- Holds a range sensor upright on the turning foot of a small scanner, on the head of an indoor robot.
- Datum: the scanner's axis and the foot's top face.
- Foot: PVC, with a free strip on top from 4.5 to 10.5 mm behind the axis, 46 mm wide.
- Sensor: looks forward, with its back 4.5 mm behind the axis and its centre 7 mm up. Its two ears are 1.5 mm thick, with 3.2 mm holes 37 mm apart, and end 22.2 mm from the centre.
- Sensor screws: 2.5 × 8 mm, for plastics.
- Everything that turns must stay within 27 mm of the axis, for the front edge of the head's hood stands there.
- The motor stalls at 0.15 N m; if the end of the part is blocked 23 mm out, that is 6.5 N.
- One a year.

The sensor weighs a few grams, so screw depth and cement area set the sizes, not strength. I mill a plain block from 6 mm PVC, which bonds to the foot with PVC cement.

It is 46 mm wide, so it backs the ears to their ends and uses the whole strip. Its far corners turn at √(23² + 10.5²) = 25.3 mm, inside the 27 mm allowed.

The height of 13 mm puts the screw line, 7 mm up, near the middle of the block. Two 2 mm pilots, 37 mm apart, go right through. Past the ear a screw has 6.5 mm left, so its point stands 0.5 mm out behind.

If the scanner is blocked, 6.5 N at the top edge bends the seam by 85 N mm. Over a modulus of 276 mm³ that is 0.3 MPa.

The part in CadQuery (millimetres):

```python
"""Scanner upright, drawn lying flat.

x runs across the head from the scanner's axis. y is the height over the ground; the foot's top is at 88.5.
z runs backward from the face that carries the sensor, 4.5 behind the axis.
"""

import cadquery as cq

THICK_BOARD = 6
LARGE_PILOT = 2
SENSOR_HOLES = 37
FOOT_Z, FOOT_T = 80.5, 8
UPRIGHT_W = 46
UPRIGHT_H = 13
SCANNER_SENSOR_Z = FOOT_Z + FOOT_T + 7
SIDES = (-1, 1)  # left, right

post = (
    cq.Workplane("XY")
    .center(0, FOOT_Z + FOOT_T + UPRIGHT_H / 2)
    .rect(UPRIGHT_W, UPRIGHT_H)
    .extrude(THICK_BOARD)
)
holes = (
    cq.Workplane("XY")
    .pushPoints([(side * SENSOR_HOLES / 2, SCANNER_SENSOR_Z) for side in SIDES])
    .circle(LARGE_PILOT / 2)
    .extrude(THICK_BOARD)
)

result = post.cut(holes)
```
